Wires from a small motor leave a robot's wrist through its pivot bearing. They must not rub on the fixed pin inside that bearing, so they need a passage that turns with the wrist, ±115°.

Datum: the shoulder at the bottom of the wrist's bearing bore, measured outward.
- Bore Ø41.98 above the shoulder; Ø39.5 below it, with the motor 7 mm down.
- Bearing 30 × 42 × 7 from 2 to 9 mm. Its outer ring turns with the wrist, its inner ring stands still.
- Fixed pin from 2 to 30 mm, bore Ø23.
- A hub with a socket Ø21.5, 7 deep, sits on the far end, from 31 to 38 mm.

Plugs measuring 14.6 mm over their corners must pass. The load is only the wires' pull. Light greasing; 400 a year.

The passage has to fit between a 14.6 mm plug and a Ø23 pin. A bore of Ø18 and an outside of Ø21.45 leave a 1.7 mm wall and almost 0.8 mm of air to the pin. It is turned from 6061; with so little load, aluminium is strong enough and light.

At the inner end a 2 mm flange of Ø41.93 rests on the shoulder, under the bearing's outer ring, where it is bonded. It turns with that ring and needs no screws. A groove 1 mm deep, from Ø22 to Ø38, keeps the flange clear of the pin's end and of the standing inner ring.

A Ø39 step, 1.5 high, reaches into the bore below, and its mouth is flared so that the wires bend over a soft edge. It stays 5.5 mm from the motor. The tube ends 38 mm out, flush with the floor of the hub's socket.

CAD program (CadQuery, mm):

```python
"""Lead tube."""

import cadquery as cq

LEAD = 0.5  # lead-in chamfers
PLAY = 0.05  # taken off each spigot
PRESS = 0.02

J5_BEARING_OUTER = 42
WRIST_BEARING_BORE_D = J5_BEARING_OUTER - PRESS

LEAD_TUBE_BORE, LEAD_TUBE_OUTER, LEAD_TUBE_WIDE = 18, 21.5, 38
LEAD_TUBE_RIM = 2
LEAD_RELIEF_BORE, LEAD_RELIEF_OUTER, LEAD_RELIEF_WIDE = 22, 38, 1  # the relief clears the fixed pin and the inner ring
LEAD_TUBE_IN, LEAD_TUBE_R, LEAD_FLANGE_R = LEAD_TUBE_BORE / 2, (LEAD_TUBE_OUTER - PLAY) / 2, (WRIST_BEARING_BORE_D - PLAY) / 2
LEAD_TUBE_SECTION = [(LEAD_TUBE_IN, LEAD_TUBE_WIDE), (LEAD_TUBE_R - LEAD, LEAD_TUBE_WIDE), (LEAD_TUBE_R, LEAD_TUBE_WIDE - LEAD),
                     (LEAD_TUBE_R, LEAD_TUBE_RIM), (LEAD_FLANGE_R, LEAD_TUBE_RIM), (LEAD_FLANGE_R, 0), (19.5, 0), (19.5, -1.5),
                     (LEAD_TUBE_IN + 1, -1.5), (LEAD_TUBE_IN, -0.5)]

tube = cq.Workplane("XZ").polyline(LEAD_TUBE_SECTION).close().revolve(360, (0, 0), (0, 1))
relief = (
    cq.Workplane("XY", origin=(0, 0, LEAD_TUBE_RIM - LEAD_RELIEF_WIDE))
    .circle(LEAD_RELIEF_OUTER / 2)
    .circle(LEAD_RELIEF_BORE / 2)
    .extrude(LEAD_RELIEF_WIDE)
)

result = tube.cut(relief)
```
